This button lets a thumb move a latch slider sideways, and it also stops the slider from leaving its pocket. Datum: the slider's front face, at the button's centre; mm.
- It is fitted from outside, through a window 11.4 wide and 3.2 high, in a wall lying 0.2 to 1.3 in front of the datum.
- The window's ends must limit travel to 2.8.
- Slider: 2.6 thick. Holes 3.1 high: one central, 2.6 wide; two spanning 3.45 to 4.7 either side of centre. The web between them is 1.5 thick, with a recess behind it.
- Nothing may project from the slider's back.
- Loads: thumb, up to 10 N sideways; lid pull, 30 N, passed up from the slider to the window's upper edge.
- It must not slip under a gloved thumb.
- 60,000 a year, fitted by hand without tools.

Window less travel gives the width: 11.4 − 2.8 = 8.6 mm. A height of 3 mm leaves 0.1 mm above and below. The body is 2.2 mm thick and stands about 0.9 mm proud of the wall, with seven grooves for grip.

I separate holding from snapping. A central tenon, 2.5 x 3 mm, can take the loads alone; 30 N shears it at only 4 MPa. Two prongs keep the button in. Their barbs must spread 0.3 mm to pass the web. With only 1.6 mm of prong behind the body they would be overstrained, so slits 1.2 mm deep lengthen them to 2.8 mm. The strain is then 1.5 x 0.8 x 0.3 / 2.8² = 4.6%, which acetal bears for one assembly.

Tenon and prongs end 2.1 mm deep, 0.5 mm short of the slider's back. The whole button is one outline, 3 mm high, so barbs, slits and grooves all draw from a plain two-plate injection mould.

The model, in FreeCAD:

```python
"""Thumb button. Its back lies on y = 0. Put in through the window, it keeps the slider in its pocket: a tenon bears the loads, and two prongs snap behind the web."""

import FreeCAD as App
import Part
from FreeCAD import Vector

WIDTH = 83
LID_WALL = 1.5
PLAY = 0.2
LIP_INSET = LID_WALL + PLAY
BULGE = 2.5
HOOD_WALL = 1.2
FRONT_Y = -WIDTH / 2 - BULGE
POCKET_D = BULGE - HOOD_WALL + LIP_INSET
POCKET_Y = FRONT_Y + HOOD_WALL + POCKET_D / 2
WINDOW_W = 11.4
TRAVEL, SLIDE_PLAY = 2.8, 0.1
PLATE_T = 1.3
BUTTON_W = WINDOW_W - TRAVEL
BUTTON_H = 3
BUTTON_PROUD = 0.8
BUTTON_T = POCKET_Y - PLATE_T - FRONT_Y + BUTTON_PROUD
BUTTON_RIBS, GROOVE_R = 8, 0.3
PRONG_T, PRONG_BARB, PRONG_TIP, SLIT_W, SLIT_D = 0.8, 0.35, 0.5, 1, 1.2
TENON_W, WEB_T = 2.5, 1.5  # the web is the slider's thickness between the prongs; tenon and gate scar lie sunk behind it

outer, inner, catch = BUTTON_W / 2, BUTTON_W / 2 - PRONG_T, WEB_T + SLIDE_PLAY

# right half of the outline: front corner, prong, slit, tenon
half = [(outer, -BUTTON_T), (outer, catch + PRONG_TIP), (inner, catch + PRONG_TIP),
        (inner - PRONG_BARB, catch), (inner, catch),
        (inner, -SLIT_D), (inner - SLIT_W, -SLIT_D), (inner - SLIT_W, 0),
        (TENON_W / 2, 0), (TENON_W / 2, catch + PRONG_TIP)]
outline = half + [(-x, y) for x, y in reversed(half)]
points = [Vector(x, y, -BUTTON_H / 2) for x, y in outline]
profile = Part.Face(Part.makePolygon(points + points[:1]))
button = profile.extrude(Vector(0, 0, BUTTON_H))

# round the corners at the bottom of the slits
slit_corners = [e for e in button.Edges
                if abs(e.CenterOfMass.y + SLIT_D) < 1e-4 and abs(e.CenterOfMass.z) < 1e-4]
button = button.makeFillet(SLIT_W / 2.5, slit_corners)

# grooves between the ribs of the front
pitch = BUTTON_W / BUTTON_RIBS
grooves = [Part.makeCylinder(GROOVE_R, BUTTON_H + 2,
                             Vector((i - BUTTON_RIBS / 2) * pitch, -BUTTON_T, -BUTTON_H / 2 - 1))
           for i in range(1, BUTTON_RIBS)]
button = button.cut(Part.makeCompound(grooves))

result = button
Part.show(result)
```
